- Joins a mower's side wall to the beam that carries its track wheels; two per side, 2,400 a year.
- The wall's outer face and the beam's inner face are parallel and 45 mm apart. Both are 4 mm steel and are welded to this part.
- Its axis is 102 mm above the ground. The wall ends at 78 mm and the beam spans 72 to 132 mm.
- A 40 mm wide rail lies along the wall on top of it, with its underside at 119.5 mm.
- Worst load: the 150 kg machine lands at 3 g on this one arm, 4.4 kN upward at the track's centre, 85 mm from the wall.
- Mud and water reach it from all sides. The frame is powder coated in an oven after welding.

This is a short, stubby cantilever, and a closed section also resists the twist when the track hits something. I take 60 × 35 × 3 mm box tube in S235, sawn square to 45 mm. The 35 mm height puts its top under the rail and leaves 6.5 mm of wall below it for the weld.

The moment at the wall is 4,400 × 85 = 374 N m. With its rounded corners the tube's modulus is about 5,600 mm³, so it sees some 67 MPa. The 60 mm side lies along the wall and spreads the load over a longer weld.

Welding closes both ends. A 5 mm vent in the underside lets the air out while welding and in the coating oven, and lets water drain afterwards. A solid block would need no vent, but it would be far heavier for a load that the tube carries easily.

The part in CadQuery (millimetres):

```python
"""Beam arm. The origin is on its axis at the wall's outer face, 102 mm above the ground; z runs out to the beam and y is up."""

import cadquery as cq

HALF = 300  # outside of the side walls
TRACK_X = 385
BEAM_W = 80
BEAM_ARM = (60, 35, 3)
BEAM_ARM_L = TRACK_X - BEAM_W / 2 - HALF
section = BEAM_ARM
length = BEAM_ARM_L
vent = True

wide, high, wall = section
bore = (
    cq.Workplane("XY")
    .rect(wide - 2 * wall, high - 2 * wall)
    .extrude(length)
    .edges("|Z")
    .fillet(wall)
)
tube = (
    cq.Workplane("XY")
    .rect(wide, high)
    .extrude(length)
    .edges("|Z")
    .fillet(2 * wall)
    .cut(bore)
)
if vent:
    # where both ends are welded shut
    tube = tube.cut(
        cq.Workplane("XZ", origin=(0, -high / 2, length / 2)).circle(2.5).extrude(-wall)
    )

result = tube
```
